- Closes the screw hole in the rear of a chromed tap lever, so that no water or dirt collects on the screw.
- The hole is 6 mm across, drilled square to a nearly flat face. The screw's end lies 7.2 mm in.
- Nothing loads it but wiping. A caretaker must be able to pull it out and push it back when the lever comes off.
- Splashes, soap and bathroom cleaners.
- Needed: 50,000 a year.

It has to hold in a plain hole, come out by hand and go back, so it is a soft plug: TPE, injection moulded.

The shank is 6.4 mm in the 6 mm hole and grips all round. Halfway along, a barb steps out to 6.8 and then tapers to 5.6, so the tip enters by itself and the step resists pulling. A blind bore of about 3.7 mm from the inner end lets the barb fold inwards and keeps the wall thin for moulding.

The shank is 4.5 long and stays 2.7 mm clear of the screw. The head is 8 mm across and 1 thick: it covers the hole's edge by 1 mm all round and gives a fingernail something to lift. Its outer edge is rounded by 0.5. The mould parts under the head, where no line shows.

CAD program (CadQuery, mm):

```python
"""Screw cap."""

import cadquery as cq

CAP_D = 6
CAP_HEAD, CAP_T, CAP_PLUG, CAP_BARB, CAP_L = 8, 1, 6.4, 6.8, 4.5

result = (
    cq.Workplane("XZ")
    .moveTo(0, -CAP_T)
    .lineTo(CAP_HEAD / 2 - CAP_T / 2, -CAP_T)
    .tangentArcPoint((CAP_HEAD / 2, -CAP_T / 2), relative=False)
    .lineTo(CAP_HEAD / 2, 0)
    .lineTo(CAP_PLUG / 2, 0)
    .lineTo(CAP_PLUG / 2, CAP_L / 2)
    .lineTo(CAP_BARB / 2, CAP_L / 2)  # barb
    .lineTo(CAP_D / 2 - 0.2, CAP_L)
    .lineTo(CAP_D / 2 - 1.1, CAP_L)
    .lineTo(CAP_D / 2 - 1.2, 0)
    .lineTo(0, 0)
    .close()
    .revolve(360, (0, 0, 0), (0, 1, 0))
)
```
